A mapping camera hangs beside a laser scanner under a drone and needs a housing. Datum: on the housing's underside, below the midpoint between the two screws that hang it; x outboard, y to the rear, mm.

- Mounting frame: flat face at z 89, two M3 screws from above at (0, ±26.5), reaching 4 deep.
- Scanner: flat wall at x −16.75, 65 long and 89 high, level with the housing.
- Camera, 130 g: body x −15 to 14.75, y ±24, z 34 to 72. Its outboard face takes two M2.5 screws at y ±15, z 62.
- Lens: 24 across, axis at x −1, reaching down to z 3, looking down.
- Camera lead: 8 mm bush in the rear wall at z 44.

Stay inside x 17, y −34 and y 33; the logger's box begins there, behind the housing. A hard landing gives 14 g. The camera must keep its aim, in dust and light rain. 100 a year.

The camera must keep its aim, so I want one stiff piece between the frame and the camera, without joints. At 14 g the camera pulls with only 18 N; stiffness matters, not strength.

The scanner's flat wall can serve as the fourth side. The housing is therefore a block of 6061, 32.5 × 65 × 89 mm, hollowed by a single pocket from the scanner's side. The camera goes in through that opening before the scanner is fitted, and 0.5 mm stays between the two.

The pocket is 31 mm deep, so its corners have a 6 mm radius for a stout cutter. It leaves a 1.5 mm outboard wall, which is the camera's seat, and 2 mm at the floor and ends. Under the two frame screws the roof is 9 mm thick, for 5.5 mm of thread; between them it thins to 2 mm.

The floor has a 25 mm hole under the lens, which ends 1 mm above it and is shielded from knocks.

The block alone would let in dust and rain at three places: the 0.5 mm slit along the scanner, the 1 mm gap between the lens and the floor, and the bush, whose 6 mm bore holds a lead of only 2.5 mm. So a closed-cell foam ring, 23 mm inside, 29 mm outside and 4 mm high, is slipped well up the lens before the camera goes in, and pushed down onto the floor once it is in. It grips the last 3 mm of the lens and laps 2 mm over the edge of the hole. Neutral-cure silicone fills the bush round the lead. Last, a self-adhesive polyester film, 0.1 mm thick, closes the pocket's open side. It sticks to the edges of the walls, which are at least 2 mm wide, and stays 0.4 mm clear of the scanner. Whoever takes the camera out fits a new film.

The model, in OpenSCAD:

```openscad
// Camera housing. Open toward the scanner, which stands 0.5 mm off; a film closes it once the camera is in.

$fn = 96;
eps = 0.01;

M3_PITCH = 0.5;  // ISO coarse thread
M2_5_CLEAR = 2.9;
SENSOR_H = 89;
SENSOR_W = 93;
SENSOR_FRONT = -85;
SENSOR_MID = -20;
SCANNER_W = 60;
LEAD_D = 8;  // ways of the sensors' leads
CAMERA_W = SENSOR_W - SCANNER_W - 0.5;
CAMERA_WALL = 2;
LENS_HOLE = 25;  // a foam ring on the floor seals it to the lens
CAMERA_X = (SENSOR_W - CAMERA_W) / 2;
FRONT_Y = (SENSOR_FRONT + SENSOR_MID) / 2;
CAMERA_SCREWS = [[CAMERA_X, -79], [CAMERA_X, -26]];

// Rotations that turn +z to the way of a hole
UP = [0, 0, 0];
DOWN = [180, 0, 0];
MINUS_X = [0, -90, 0];
MINUS_Y = [90, 0, 0];

CAMERA_FIXINGS = [[-15, 62], [15, 62]];
CAMERA_ROOF = 9;
CAMERA_SEAT = CAMERA_W / 2 - 1.5;
LENS_X = -1;
CAMERA_TAPS = [for (s = CAMERA_SCREWS) [s[0] - CAMERA_X, s[1] - FRONT_Y, SENSOR_H]];
CAMERA_THREAD = 5.5;
CAMERA_WAY = [0, (SENSOR_MID - SENSOR_FRONT) / 2, 44];  // for the camera's lead

w = CAMERA_W / 2;
half = (SENSOR_MID - SENSOR_FRONT) / 2;
boss = SENSOR_H - CAMERA_ROOF;
room = [
    [half - CAMERA_WALL, CAMERA_WALL],
    [half - CAMERA_WALL, boss],
    [22, boss],
    [13, SENSOR_H - CAMERA_WALL]
];

// A closed outline from its +x half.
function both(half) = concat(
    half,
    [for (i = [len(half) - 1 : -1 : 0]) if (half[i][0] != 0) [-half[i][0], half[i][1]]]
);

// Rounds the inner and the outer corners.
module outline(points, radius) {
    offset(r = radius) offset(delta = -radius)
        offset(r = -radius) offset(delta = radius)
            polygon(points);
}

module holes(starts, way, d, depth) {
    for (start = starts)
        translate(start) rotate(way)
            translate([0, 0, -eps]) cylinder(d = d, h = depth + eps);
}

// Blind threads, drilled three pitches deeper.
module tapped(starts, way, size, pitch, depth) {
    holes(starts, way, size, depth);
    holes(starts, way, size - pitch, depth + 3 * pitch);
}

difference() {
    translate([-w, -half, 0]) cube([2 * w, 2 * half, SENSOR_H]);

    translate([-w - eps, 0, 0]) rotate([90, 0, 90])
        linear_extrude(height = CAMERA_SEAT + w + eps) outline(both(room), 6);

    holes([[LENS_X, 0, 0]], UP, LENS_HOLE, CAMERA_WALL + eps);
    tapped(CAMERA_TAPS, DOWN, 3, M3_PITCH, CAMERA_THREAD);
    holes([for (f = CAMERA_FIXINGS) [w, f[0], f[1]]], MINUS_X, M2_5_CLEAR, CAMERA_WALL + 1);
    holes([CAMERA_WAY], MINUS_Y, LEAD_D, CAMERA_WALL + eps);
}
```
